- Lower shell of a scout rover's front body; two a year. A metal frame inside carries the wheel loads, bolted through the walls.
- Datum: middle of the front axle, x aft, z up, mm.
- Wheel drives: faces at y ±182, 54 housing, six M3 on 63.
- Sensor head: face x −42, M4 at y ±23, z ±7; two 12 cable holes above.
- Truss brackets: held by their spacers at x 298.5, 1.5 behind the face x 297, M4 at y ±89 and ±102, z −29 and 12.
- Cross rod: M5 at x 284, z 26, between inner walls at y ±75. The space between them, aft of x 121, takes the cooling air.
- Frame, let in from above: carrier on the floor, to x 114 and y ±171, with cheeks out to y ±179 at the drives; brace across the nose, z ±26; side members along the inner walls, with tail tabs out to y ±108.
- Batteries 106 x 35 x 38 at x 193, y ±115, on the side members' 1.5 trays and pads squeezed to 2, strapped down.
- Panel parts: four 18, two 12, two 10.
- Cover above z 39, held by four draw latches.
- Sand and dust; some gets in.
- Printer chamber 340 x 340 x 600.

Two shells a year rule out a mould, so I print this in PA12 and paint it. At 357 x 364 x 81 mm it only fits the chamber on its side, turned by 45 degrees, where it takes about 310 x 310 x 364 mm.

The walls are 2 mm, and 3 mm aft of x 255, where sockets and brackets sit. An inward flange 2.5 mm thick stiffens parts of the upper edge. It is left out where the frame has to go in.

Nylon creeps under a tight screw. The holes for the frame's screws are therefore 0.4 mm larger than the 6 and 8 mm metal spacers that take the clamping, which leaves a glue line of 0.2 mm. The cross rod's spacers lie in slots, because that far from the nose the length of shell and frame may differ. These slots are 8.4 mm high, like the other holes: a height of 8.1 mm would leave the 8 mm spacers only 0.1 mm, which print and paint can use up.

Posts for the battery straps, end stops and latch bosses are printed in. Nine slots of 5 x 30 mm let the air out between the arms, and six 3 mm holes drain the floor.

The part in build123d (millimetres):

```python
"""Tub, modelled on the front axle's datum; the result is turned by 45 degrees about y, to lie in the printer with y along the chamber's 600 mm."""

import functools
from build123d import *

DRIVE_Y = 182  # mounting face of each drive, from the middle plane
EDGE = 0.3  # lead-in on turned corners
FLANGE_PCD = 63
FLANGE_START = 30
MOTOR_OD = 54
TUB_LOW, TUB_RIM, TUB_WALL, TUB_EDGE_R = -42, 39, 2, 6
TUB_NOSE, TUB_FRONT, TUB_BACK, ARM_IN, ARM_OUT, SLOT_X = -42, -60, 297, 75, 153, 121
STEP_FACE, PLUG_FACE = ((129, DRIVE_Y), (159, ARM_OUT)), ((257, ARM_OUT), (TUB_BACK, 116))
HALF_PLAN = [(TUB_NOSE, 53, 8), (TUB_FRONT, 53, 5), (TUB_FRONT, 163, 14), (-42, DRIVE_Y, 14), (*STEP_FACE[0], 10), (*STEP_FACE[1], 10),
             (*PLUG_FACE[0], 10), (*PLUG_FACE[1], 8), (TUB_BACK, ARM_IN, 5), (SLOT_X, ARM_IN, 8)]  # x, y, corner radius
TUB_FLOOR = TUB_LOW + TUB_WALL
TAIL_X, TAIL_WALL, RIM_W, RIM_T = 255, 3, 8, 2.5  # the walls are thicker at the sockets, and a flange keeps their upper edge straight
LIMITER_D = {3: 6, 4: 8, 5: 8}  # by thread: metal spacers in the tub's walls, so that no screw of the frame clamps nylon
BOND_LINE = 0.2  # round the spacers
ROD_SLOT = (11, LIMITER_D[5] + 2 * BOND_LINE)  # the cross rod's spacers, far from the nose, lie in slots
DRAINS, DRAIN_D = [(-50, 120), (122, 110), (270, 100)], 3  # on each side
OUTLET_Y, OUTLET = range(-48, 49, 12), (5, 30, -15)  # air leaves into the slot: width, height, z
LATCH_Y = 137
LATCH_X = 196
KEEPER_HOLES = (1, -29)
PLUG_Z = (21, -21)
BLANK_D = 19
PLUG_HOLE = 18
SWITCH_Z, CHARGE_Z, PANEL_HOLE = 22, 0, 12
ANTENNA_X = 231
ANTENNA_Z = 15
ANTENNA_HOLE = 10
GROMMETS, GROMMET_HOLE = ((-18, 24), (18, 24)), 12
ROD_X = 284
ROD_Z = 26
SHEET = 2
CARRIER_HALF = 36
CARRIER_BACK = 114
CARRIER_EDGE = 171
CARRIER_TAB = 38
BRACE_HALF = 26
MEMBER_T = 1.5
BATTERY = (106, 35, 38)
BATTERY_AT = (193, 115)
PAD_FITTED = 2
STRAP_X = 180
STRAP_SPAN = 49
TRAY_TOP, TUB_POST_D = TUB_FLOOR + MEMBER_T, 8
BATTERY_PEG = (BATTERY_AT[0] + 30, BATTERY_AT[1] - (BATTERY[1] + TUB_POST_D + 1) / 2)
STRAP_Z = TRAY_TOP + PAD_FITTED + BATTERY[2]
BRACKET_OUT = 108
BRACKET_BOLTS = [(y, z) for y in (89, 102) for z in (-29, 12)]
NOSE_BOLTS = [(y, z) for y in (-23, 23) for z in (-7, 7)]
UP, DOWN = (Align.CENTER, Align.CENTER, Align.MIN), (Align.CENTER, Align.CENTER, Align.MAX)
X, Y, Z = Vector(1, 0, 0), Vector(0, 1, 0), Vector(0, 0, 1)
SIDES = (-1, 1)


def at(point, out, across=None):
    """A place whose z points out of the face that a hole or screw enters."""
    return Plane(point, x_dir=across, z_dir=out).location


def ring_of(pcd, count, z, start=0, out=1):
    return [Rot(0, 0, start + k * 360 / count) * Pos(pcd / 2, 0, z) * Rot(0 if out > 0 else 180, 0, 0) for k in range(count)]


def bore(places, d, depth):
    with Locations(*places):
        Cylinder(d / 2, depth, align=DOWN, mode=Mode.SUBTRACT)


def broken(profile):
    """The half section as (radius, z), its square outside corners chamfered."""
    points, out = [Vector(p[0] / 2, p[1]) for p in profile], []
    for k, p in enumerate(points):
        back, on = (points[k - 1] - p).normalized(), (points[(k + 1) % len(points)] - p).normalized()
        size = profile[k][2] if len(profile[k]) > 2 else EDGE
        square = p.X > 0 and abs(back.dot(on)) < 1e-6 and on.cross(back).Z > 0
        out += [p + back * size, p + on * size] if square and size else [p]
    return [(p.X, p.Y) for p in out]


def half_section(profile):
    with BuildSketch(Plane.XZ) as section:
        Polygon(*broken(profile), align=None)
        for d, z, _, radius in (corner for corner in profile if len(corner) == 4):
            fillet(section.vertices().sort_by_distance((d / 2, z, 0))[0], radius)
    return section.sketch


def turned(profile):
    with BuildPart() as piece:
        revolve(half_section(profile), Axis.Z)
    return piece.part


def rounded(corners):
    """An outline through (x, y, corner radius)."""
    area = sum(a[0] * b[1] - a[1] * b[0] for a, b in zip(corners, corners[1:] + corners[:1]))
    with BuildSketch() as outline:
        Polygon(*[c[:2] for c in (corners if area > 0 else corners[::-1])], align=None)
        for x, y, r in corners:
            if r:
                fillet(outline.vertices().sort_by_distance((x, y, 0))[0], r)
    return outline.sketch


def cross_plane(x):
    """Sketch x and y are the body's y and z; it faces the tail."""
    return Plane((x, 0, 0), x_dir=Y, z_dir=X)


def on_wall(face, side, z):
    """Middle of a slanted wall of the tub: z points out, y up."""
    a, b = (Vector(x, side * y, z) for x, y in face)
    out = (b - a).normalized().cross(Z) * -side
    return at((a + b) / 2, out, Z.cross(out))


def upright_on(point, out):
    return at(point, out, Z.cross(out))


LATCHES = [upright_on((TUB_FRONT, s * LATCH_Y, 0), -X) for s in SIDES] + [upright_on((LATCH_X, s * ARM_OUT, 0), Y * s) for s in SIDES]
SOCKETS = [on_wall(PLUG_FACE, s, z) for s in SIDES for z in PLUG_Z]
PANEL = [on_wall(STEP_FACE, -1, z) for z in (SWITCH_Z, CHARGE_Z)]
ANTENNAS = [upright_on((ANTENNA_X, s * ARM_OUT, ANTENNA_Z), Y * s) for s in SIDES]
DRIVE_FACES = [upright_on((0, s * DRIVE_Y, 0), Y * s) for s in SIDES]
NOSE_HOLES = [at((TUB_NOSE, y, z), -X) for y, z in NOSE_BOLTS]
TAIL_HOLES = [upright_on((TUB_BACK, s * y, z), X) for s in SIDES for y, z in BRACKET_BOLTS]
ROD_HOLES = [upright_on((ROD_X, s * ARM_IN, ROD_Z), Y * -s) for s in SIDES]
STRAP_POSTS = [(STRAP_X, s * BATTERY_AT[1] + t * STRAP_SPAN / 2) for s in SIDES for t in SIDES]


def flange_holes(z, out=1):
    return ring_of(FLANGE_PCD, 6, z, FLANGE_START, out)


@functools.cache
def plan(grow):
    """The tub's outline from above, grown all round."""
    with BuildSketch() as outline:
        add(rounded(HALF_PLAN + [(x, -y, r) for x, y, r in HALF_PLAN[::-1]]))
        if grow:
            offset(amount=grow)
    return outline.sketch


def slab(grow, low, high, under=0, over=0):
    with BuildPart() as block:
        extrude(Plane.XY.offset(low) * plan(grow), high - low, dir=Z)
        if under:
            fillet(block.edges().group_by(Axis.Z)[0], under)
        if over:
            fillet(block.edges().group_by(Axis.Z)[-1], over)
    return block.part


ACROSS_CHAMBER = Rot(0, 45, 0)  # tub and cover fit the printer only on their sides and corner to corner


def nested(shell):
    with BuildPart() as piece:
        add(ACROSS_CHAMBER * shell)
    return piece.part


length, width, _ = BATTERY
with BuildPart() as room:
    add(slab(-TUB_WALL, TUB_FLOOR, TUB_RIM, under=TUB_EDGE_R - TUB_WALL))
    split(bisect_by=cross_plane(TAIL_X), keep=Keep.BOTTOM)
with BuildPart() as tub:
    add(slab(0, TUB_LOW, TUB_RIM, under=TUB_EDGE_R))
    add(room.part, mode=Mode.SUBTRACT)
    add(slab(-TAIL_WALL, TUB_FLOOR, TUB_RIM, under=TUB_EDGE_R - TUB_WALL), mode=Mode.SUBTRACT)
    with BuildSketch(Plane.XY.offset(TUB_RIM)):
        add(plan(-TUB_WALL / 2))
        add(plan(-RIM_W), mode=Mode.SUBTRACT)
        Rectangle(2 * (CARRIER_BACK + 2), 2 * (CARRIER_EDGE + 2), mode=Mode.SUBTRACT)  # the carrier goes in here
        with Locations(*[(0, s * (ARM_IN + BRACKET_OUT) / 2) for s in SIDES]):
            Rectangle(2 * TUB_BACK, BRACKET_OUT - ARM_IN + 8, mode=Mode.SUBTRACT)  # and the side members here
        with Locations((CARRIER_HALF + 4, 0)):
            Rectangle(TUB_BACK, 3 * DRIVE_Y, align=(Align.MIN, Align.CENTER), mode=Mode.INTERSECT)
    extrude(amount=-RIM_T)
    with Locations(*[(TUB_NOSE + TUB_WALL, s * (CARRIER_TAB + 4), 0) for s in SIDES]):
        Box(SHEET, 7, 2 * BRACE_HALF, align=(Align.MIN, Align.CENTER, Align.CENTER))  # seats of the brace
    keepers = [latch * Pos(0, z, 0) for latch in LATCHES for z in KEEPER_HOLES]
    with Locations(*keepers):
        Cylinder(3.5, 9, align=DOWN)
    with Locations(*[(x, y, TUB_FLOOR) for x, y in STRAP_POSTS]):
        Cylinder(TUB_POST_D / 2, STRAP_Z - TUB_FLOOR, align=UP)
    with Locations(*[(BATTERY_AT[0] + t * (length / 2 + 1.5), s * BATTERY_AT[1], TUB_FLOOR) for s in SIDES for t in SIDES]):
        Box(2, width, 10, align=UP)  # end stops of the batteries
    with Locations(*[(BATTERY_PEG[0], s * BATTERY_PEG[1], TUB_FLOOR) for s in SIDES]):
        Cylinder(TUB_POST_D / 2, 10, align=UP)  # and their side stops
    with Locations(*[on_wall(PLUG_FACE, s, sum(PLUG_Z) / 2) for s in SIDES]):
        add(turned([(0, 0), (BLANK_D, 0), (BLANK_D - 8, 3.5, 0, 12), (0, 3.5)]))  # solid dome in the 19 mm between the sockets' 23 mm flanges; a third socket has no room there
    bore(keepers, 2.3, 9)
    bore([Pos(x, y, STRAP_Z) for x, y in STRAP_POSTS], 2.3, 10)
    bore(DRIVE_FACES, MOTOR_OD + 0.5, TUB_WALL)
    bore([f * p for f in DRIVE_FACES for p in flange_holes(0)], LIMITER_D[3] + 2 * BOND_LINE, TUB_WALL)
    bore(SOCKETS, PLUG_HOLE + 0.3, TAIL_WALL)
    bore(PANEL, PANEL_HOLE + 0.3, TUB_WALL)
    bore(ANTENNAS, ANTENNA_HOLE + 0.3, TUB_WALL)
    bore([at((TUB_NOSE, y, z), -X) for y, z in GROMMETS], GROMMET_HOLE, TUB_WALL)
    bore(NOSE_HOLES, LIMITER_D[4] + 2 * BOND_LINE, TUB_WALL)
    bore(TAIL_HOLES, LIMITER_D[4] + 2 * BOND_LINE, TAIL_WALL)
    bore([Pos(x, s * y, TUB_FLOOR) for x, y in DRAINS for s in SIDES], DRAIN_D, TUB_WALL)
    with BuildSketch(*map(Plane, ROD_HOLES)):
        SlotOverall(*ROD_SLOT)
    extrude(amount=-TAIL_WALL, mode=Mode.SUBTRACT)
    with BuildSketch(cross_plane(SLOT_X)):
        with Locations(*[(y, OUTLET[2]) for y in OUTLET_Y]):
            SlotOverall(OUTLET[1], OUTLET[0], 90)
    extrude(amount=-TUB_WALL, mode=Mode.SUBTRACT)

result = nested(tub.part)
```
